Two cameras and a motion sensor in a drone's camera head share this carrier, which must keep both pictures within 0.5° of each other in rotation. From the head's middle, with x across and y up, the lens axes stand at y 8.8 and −9.7; each camera has two Ø1.98 pegs, 1.4 mm long, at x ±6.3 and 2 mm outward of its axis, M1.6 threads at x ±6, 2.6 mm inward, and at x 0, 5.8 mm outward, and a flat cable that leaves backward on its axis. The housing has four M2 posts at x ±12.6, y ±14.2 and is 33 × 43 mm inside, the sensor's board is screwed on behind with M1.6 at x ±8, y 0, and 4,000 carriers are needed a year.

All faces that matter lie in one plane, so a flat plate does: 5052-H32, 1.6 mm thick, laser-cut and anodised. That takes the 1.4 mm pegs whole and gives the sensor's M1.6 screws over four turns of thread.

A laser edge isn't true enough for the pegs. Their holes and slots are machined in one set-up, together with the sensor's threads. One peg of each camera sits in a Ø2 hole. The other sits in a slot 2 mm wide and 2.4 long, so small errors in peg spacing don't jam it. With 0.02 mm of play over 12.6 mm, each camera can turn 0.09°, and the two differ by 0.18° at most from play.

The plate is 17.2 mm wide and 35 high, with rounded ears out to the posts and the sensor's screws. Two windows of 7.6 × 7.2 mm let the flat cables through.

The model, in CadQuery:

```python
"""Camera carrier."""

import math
import cadquery as cq

M16 = 1.6
M16_CLEAR = 1.8
M2_CLEAR = 2.2
VISIBLE_Y, THERMAL_Y = 8.8, -9.7
POST_X = 12.6
POST_Y = 14.2
CARRIER_T = 1.6
CARRIER_WAIST = 8.6
CARRIER_HALF = 17.5
CAMERA_SCREWS = [(-6, -2.6), (6, -2.6), (0, 5.8)]  # from the lens axis, y away from the middle of the head
CAMERA_PEGS = [(-6.3, 2), (6.3, 2)]
PEG_D = 2
PEG_SLOT_L = 2.4
FLEX_WINDOW = (7.6, 7.2, 1.5)
IMU_SCREW_X = 8


def corners(x, y):
    return [(x, y), (-x, y), (-x, -y), (x, -y)]


POSTS = corners(POST_X, POST_Y)
CAMERA_HOLES, PEG_HOLES, PEG_SLOTS = ([(x, lens + math.copysign(1, lens) * y) for lens in (VISIBLE_Y, THERMAL_Y) for x, y in places] for places in (CAMERA_SCREWS, CAMERA_PEGS[:1], CAMERA_PEGS[1:]))
IMU_SCREWS = [(-IMU_SCREW_X, 0), (IMU_SCREW_X, 0)]


ear = 2.4
window_x, window_y, window_r = FLEX_WINDOW
windows = (
    cq.Sketch()
    .push([(0, VISIBLE_Y), (0, THERMAL_Y)])
    .rect(window_x, window_y)
    .reset()
    .vertices()
    .fillet(window_r)
)

post_ears = (
    cq.Workplane("XY")
    .pushPoints([(0, POST_Y), (0, -POST_Y)])
    .slot2D(2 * POST_X + 2 * ear, 2 * ear)
    .extrude(CARRIER_T)
)
imu_ears = cq.Workplane("XY").slot2D(2 * IMU_SCREW_X + 2 * ear, 2 * ear).extrude(CARRIER_T)

carrier = (
    cq.Workplane("XY")
    .rect(2 * CARRIER_WAIST, 2 * CARRIER_HALF)
    .extrude(CARRIER_T)
    .edges("|Z")
    .fillet(1)
    .union(post_ears)
    .union(imu_ears)
)
carrier = (
    carrier.faces(">Z")
    .workplane(origin=(0, 0, 0))
    .placeSketch(windows)
    .cutThruAll()
)
carrier = (
    carrier.faces(">Z")
    .workplane(origin=(0, 0, 0))
    .pushPoints(PEG_SLOTS)
    .slot2D(PEG_SLOT_L, PEG_D)
    .cutThruAll()
)
for diameter, places in (
    (M2_CLEAR, POSTS),
    (M16_CLEAR, CAMERA_HOLES),
    (PEG_D, PEG_HOLES),
    (M16, IMU_SCREWS),
):
    carrier = carrier.faces(">Z").workplane(origin=(0, 0, 0)).pushPoints(places).hole(diameter)

result = carrier
```
